This cover closes a vehicle's battery case against water and dust, and must come off for service. The case ends in a flat frame, 850 × 1,600 mm outside and 30 mm wide, which takes M6 screws along its middle line; a 2 mm rubber gasket between them is to be squeezed to 1.6 mm on solid stops. From the frame's centre (x across, y along), a power socket with a 40 × 80 mm body sits at (320, −70), held by M5 screws 104 mm apart along y. An M16 signal socket sits at (−320, −23) and an M22 pressure vent at (0, −737). Twenty a year.

A flat lid suits a flat gasket. It is laser-cut from 3 mm S235 and painted, and needs no bend or weld that could warp the sealing face.

The gasket is only as tight as its loosest span, so the screws stand close: 36 of them, about 131 mm apart along the sides and 137 mm along the ends. Their holes are 7 mm, which gives each M6 screw 0.5 mm of play all round, so the whole pattern drops in over a 1.6 m length.

Even so, the lid wouldn't seal on a gasket of solid rubber. Squeezed by a fifth, that pushes back with at least 0.7 N/mm², or 21 N on each millimetre of the 30 mm wide frame. A strip of the 3 mm lid as wide as the frame would bow by about 1.1 mm between two screws under this load, and the whole squeeze is only 0.4 mm, so the gasket would lie almost slack midway. The gasket's designer is therefore asked to cut it from soft closed-cell EPDM sponge rubber, 2 mm thick and on the same 1.6 mm stops, in a grade that pushes back with 0.02 to 0.04 N/mm² at that squeeze. That is at most 1.2 N on each millimetre of the frame, and the lid bows by less than 0.1 mm under it. At least 0.3 mm of the squeeze is left midway, where the gasket still presses with 0.015 N/mm² or more, as much as 1.5 m of water. Sponge sheet sold as 2 mm can be 0.4 mm thinner, which would take the whole squeeze, so the sheet for this gasket must measure at least 2 mm all over.

The sheet measures 846 × 1,596 mm with 5 mm corner radii, 2 mm inside the frame's edge on every side. The power socket gets a 41 × 81 mm window and two 5.5 mm holes, the signal socket 16.5 mm and the vent 22.5 mm. All three seal on the lid's flat top.

The model, in CadQuery:

```python
"""Battery lid."""

import cadquery as cq

SKIN = 3  # stiff enough for a gasket of soft sponge rubber, too limp for solid rubber
BATTERY = (850, 1600, 262)
BATTERY_RIM = (30, 15)
BMS_Y = -737
POWER_PLUG = (320, -70)
SIGNAL_PLUG = (-320, -23)
PLUG_PITCH = 104
BOTH = (-1, 1)


def pair(a, b=0):
    return [(i * a / 2, i * b / 2) for i in BOTH]


def moved(spots, at):
    return [(x + at[0], y + at[1]) for x, y in spots]


def plate(size, radius):
    return cq.Workplane("XY").box(*size, SKIN, centered=(True, True, False)).edges("|Z").fillet(radius)


def lid_screws():
    a, b = BATTERY[0] - BATTERY_RIM[0], BATTERY[1] - BATTERY_RIM[0]
    return [*[(i * a / 2, k * b / 12) for i in BOTH for k in range(-6, 7)], *[(k * a / 6, j * b / 2) for j in BOTH for k in range(-2, 3)]]


lid = (
    plate((BATTERY[0] - 4, BATTERY[1] - 4), 5)
    .cut(plate((41, 81), 3).translate((*POWER_PLUG, 0)))
    .faces(">Z")
    .workplane(origin=(0, 0, SKIN))
    .pushPoints(lid_screws())
    .hole(7)
    .pushPoints(moved(pair(0, PLUG_PITCH), POWER_PLUG))
    .hole(5.5)
    .pushPoints([SIGNAL_PLUG])
    .hole(16.5)
    .pushPoints([(0, BMS_Y)])
    .hole(22.5)
)

result = lid
```
